Behind a robot's shoulder the main cables leave the turret and loop across to the moving arm. They need a firm hold out beyond the turret's edge, and the arm's earth wire needs a terminal there.

Datum: midway between two M6 threads in the turret's flat pad, which are 40 mm apart along x. y points outward, z up from the pad.

- The pad ends at y = 11.
- A cable clamp, 68 mm long and 12 wide, is held by two M5 screws at x ±28, y 98.
- The earth terminal takes an M6 screw near x 28, y 38, and must conduct to the turret.
- The moving arm sweeps past at x = −48.
- Allow 100 N in any direction at the clamp for the pull of the cables.
- Indoors, some coolant mist. 400 a year.

A flat strip does this without a bend, since pad and clamp can lie at one level. It is 76 mm wide, 4 mm more than the clamp at each end, and 124 long. Its edge at x = −38 leaves the arm 10 mm.

With 100 N at the clamp, 87 mm beyond the pad, the strip sees 8.7 N m. At 5 mm thick that is 27 MPa and a sag of about 0.13 mm, so the clamp stays put. The thickness is there for the threads: the M5 and M6 screws go straight into the plate with five or six turns, and no nuts have to be held underneath.

Mild steel is laser-cut with its two 6.6 mm fixing holes, then tapped. Zinc plating protects it and, unlike paint, keeps the earth path open.

CAD program (build123d, mm):

```python
"""Cable bracket. The origin is on the turret's axis, level with the pad; the brief's datum lies at x = -6, y = 108."""

import math
from typing import NamedTuple
from build123d import *

Z = Vector(0, 0, 1)
UPRIGHT = Plane.XY
PITCH = {3: 0.5, 4: 0.7, 5: 0.8, 6: 1, 8: 1.25, 10: 1.5, 12: 1.75, 14: 2, 16: 2}
TAP_DRILL = {3: 2.5, 4: 3.3, 5: 4.2, 6: 5, 8: 6.8, 10: 8.5, 12: 10.2, 14: 12, 16: 14}
CLEARANCE = {3: 3.4, 4: 4.5, 5: 5.5, 6: 6.6, 8: 9, 10: 11, 12: 13.5, 14: 15.5, 16: 18}
POINT = 0.3  # height of a 118 degree drill point, in diameters


class Bolts(NamedTuple):
    """A set of screws: thread, length, and their places round an axis."""
    m: int
    length: int
    spots: list


class Bore(NamedTuple):
    """A machined round seat or face, from its mouth to its floor along the frame's z; cored: what is open before."""
    name: str
    frame: Plane
    d: float
    mouth: float
    floor: float
    cored: float = 0
    lead: float = 0


class Flat(NamedTuple):
    """A machined oblong face or pocket, centred on the frame; fit: its walls get a finishing pass."""
    name: str
    frame: Plane
    w: float
    h: float
    mouth: float
    floor: float
    r: float = 10
    fit: bool = False


class Holes(NamedTuple):
    """Like holes from mouth to floor along the frame's z: "drill", "flat" (a counterbore), "ream" or "tap"; passage: drilled on so far."""
    name: str
    frame: Plane
    spots: list
    kind: str
    d: float
    mouth: float
    floor: float
    fine: float = 0
    passage: float = 0

    @property
    def pitch(self):
        return self.fine or PITCH[self.d]

    @property
    def drill(self):
        return {"tap": self.d - self.fine if self.fine else TAP_DRILL.get(self.d), "ream": self.d - 0.2}.get(self.kind, self.d)

    @property
    def drilled(self):
        return abs(self.floor - self.mouth) + self.passage + (2.5 * self.pitch if self.kind == "tap" else 1 if self.kind == "ream" else 0)


def grid(w, h, x=0, y=0):
    return [(x + i * w / 2, y + j * h / 2) for i, j in ((1, 1), (-1, 1), (-1, -1), (1, -1))]


def moved_to(frame, x, y):
    return Plane(frame.from_local_coords((x, y, 0)), frame.x_dir, frame.z_dir)


def outline(corners):
    """A face through corners (u, v) or (u, v, radius)."""
    face = Face(Wire.make_polygon([Vector(*c[:2]) for c in corners]))
    for corner in (c for c in corners if len(c) > 2):
        face = face.fillet_2d(corner[2], [face.vertices().sort_by_distance(corner[:2])[0]])
    return face if face.normal_at().Z > 0 else -face


def oblong(w, h, r, x=0, y=0):
    return outline([(*c, r) for c in grid(w, h, x, y)])


def spun(corners, frame=UPRIGHT):
    """The solid that corners (r, z) sweep round the frame's z."""
    return Solid.revolve(Plane(frame.origin, frame.x_dir, -frame.y_dir) * outline(corners), 360, Axis(frame.origin, frame.z_dir))


def slab(face, start, end, frame=UPRIGHT):
    return Solid.extrude(frame.offset(start) * face, frame.z_dir * (end - start))


def machine(*features):
    """Cuts seats, faces and holes from the part being built."""
    for f in features:
        way = math.copysign(1, f.mouth - f.floor)
        if isinstance(f, Flat):
            tools = [slab(oblong(f.w, f.h, f.r), f.floor, f.mouth, f.frame)]
        elif isinstance(f, Bore):
            mouth = [(f.d / 2, f.mouth - way * f.lead), (f.d / 2 + f.lead, f.mouth)] if f.lead else [(f.d / 2, f.mouth)]
            tools = [spun([(0, f.floor), (f.d / 2, f.floor), *mouth, (0, f.mouth)], f.frame)]
        else:
            end = f.mouth - way * f.drilled
            foot = [(f.drill / 2, f.floor), (f.drill / 2, end)] if f.kind in ("tap", "ream") else []
            corners = [(0, f.mouth), (f.d / 2, f.mouth), (f.d / 2, f.floor), *foot, (0, end - way * POINT * f.drill * (f.kind != "flat"))]
            tools = [spun(corners, moved_to(f.frame, *spot)) for spot in f.spots]
        add(tools, mode=Mode.SUBTRACT)


def tapped(name, frame, bolts, mouth, depth):
    return Holes(name, frame, bolts.spots, "tap", bolts.m, mouth, mouth + depth)


CABLE_SLOT = (-6, 62, 24)  # middle, width, height
BRACKET_BOLTS = Bolts(6, 16, [(-26, 108), (14, 108)])
SADDLE_SPAN = 56


def pierced(face, *sets):
    """A flat outline less round holes, given as (diameter, spots)."""
    with BuildSketch() as s:
        add(face)
        for d, spots in sets:
            with Locations(*spots):
                Circle(d / 2, mode=Mode.SUBTRACT)
    return s.face()


BRACKET_WIDTH, BRACKET_START, BRACKET_END, BRACKET_SHEET = 76, 94, 218, 5
BRACKET_SADDLE = Bolts(5, 35, [(CABLE_SLOT[0] + s * SADDLE_SPAN / 2, BRACKET_END - 12) for s in (1, -1)])
TURRET_EARTH = Bolts(6, 10, [(22, 146)])
BRACKET_HOLES = [tapped(name, UPRIGHT, bolts, BRACKET_SHEET, -BRACKET_SHEET - 2) for name, bolts in (("saddle screw", BRACKET_SADDLE), ("earth screw", TURRET_EARTH))]


def bracket_outline():
    return pierced(oblong(BRACKET_WIDTH, BRACKET_END - BRACKET_START, 8, CABLE_SLOT[0], (BRACKET_END + BRACKET_START) / 2), (CLEARANCE[BRACKET_BOLTS.m], BRACKET_BOLTS.spots))


with BuildPart() as p:
    extrude(bracket_outline(), BRACKET_SHEET, dir=Z)
    machine(*BRACKET_HOLES)

result = p.part
```
